- One of four hanging lugs that hold the hinge pins of a sprung drive unit. Each pin passes through two of them, with the moving arm between.
- Datum: the hinge axis, 90 mm above the floor; "ahead" is towards the wheel.
- Pin: 19.9 mm diameter, fixed lengthwise by its head and a circlip.
- The mounting plate's underside is 316 mm above the axis.
- A 6 mm cross web runs down the backs of all four lugs, 25 mm behind the axis, from the plate to 280 mm below it.
- Up to 130 mm above the hinge axis, a motor and its cables sweep a 302 mm radius about a vertical axis 305 mm ahead, on the unit's centre line. The innermost lug faces are 133 mm from that line.
- Nothing lower than 60 mm above the floor.
- Load on one lug: 1.1 kN fore and aft at the pin; up to 2 kN sideways, shared through the web.
- 320 a year.

The lug is a long lever, so I size it where the straight shank ends, 236 mm above the pin. There 1.1 kN gives 260 N m, and a 50 × 15 mm section in S355 sees 42 MPa. Above that the front edge flares to 75 mm ahead of the axis, so the joint to the plate is 100 mm long. The back stays straight for the web, which takes the sideways load; alone, a 15 mm lug would see about 250 MPa from 2 kN.

Keeping the shank 25 mm ahead of the axis leaves 8 mm to the motor's sweep. The foot is a 25 mm radius round the pin, ending 65 mm above the floor.

The profile is laser-cut. The 20 mm bore is drilled and reamed in line with its neighbours after welding, and 0.5 mm chamfers let the pin start.

The part in build123d (millimetres):

```python
"""Fork lug, lying on its side: the hinge axis is Z, X points ahead and Y up."""

from build123d import *

HEIGHT = 550
DECK_T = 10
FRAME_TOP = HEIGHT - DECK_T
MAIN = (100, 100, 6, 12)
CROSS = (80, 100, 5, 10)
BEAM_BOTTOM = FRAME_TOP - MAIN[1]
DRIVE_SEAT = (CROSS[0], 430, 19)
PLATE_T = 15
UPPER_TOP = BEAM_BOTTOM - DRIVE_SEAT[2]
UPPER_Z = UPPER_TOP - PLATE_T
HINGE_Z = 90
PIN_D = 20
LEAD_IN = 0.5
FORK_R = 25
FORK_HEAD = (75, 80)
UP = (0, 0, 1)
DOWN = (0, 0, -1)
ON_BASE = (Align.CENTER, Align.CENTER, Align.MIN)


def facing(point, way=UP, along=None):
    """The place of a part whose Z points this way, and whose X points along."""
    return Plane(point, x_dir=along, z_dir=way).location


def holes(points, d, depth, way=UP):
    with Locations(*[facing(point, way) for point in points]):
        Cylinder(d / 2, depth, align=ON_BASE, mode=Mode.SUBTRACT)


def lead_in(d, z, way):
    """A chamfer at the mouth of a bore; way points into it."""
    with Locations(facing((0, 0, z), way)):
        Cone(d / 2 + LEAD_IN, d / 2, LEAD_IN, align=ON_BASE, mode=Mode.SUBTRACT)


def hinge_lug(radius, upper, thickness, bore):
    """Round below the hinge's axis; the upper corners run from its front to its back."""
    with BuildPart() as lug:
        with BuildSketch():
            with BuildLine():
                Polyline((radius, 0), *upper, (-radius, 0))
                ThreePointArc((-radius, 0), (0, -radius), (radius, 0))
            make_face()
        extrude(amount=thickness, dir=UP)
        holes([(0, 0, 0)], bore, thickness)
        lead_in(bore, 0, UP)
        lead_in(bore, thickness, DOWN)
    return lug.part


top, (reach, depth) = UPPER_Z - HINGE_Z, FORK_HEAD

result = hinge_lug(FORK_R, [(FORK_R, top - depth), (reach, top - 10), (reach, top), (-FORK_R, top)], PLATE_T, PIN_D)
```
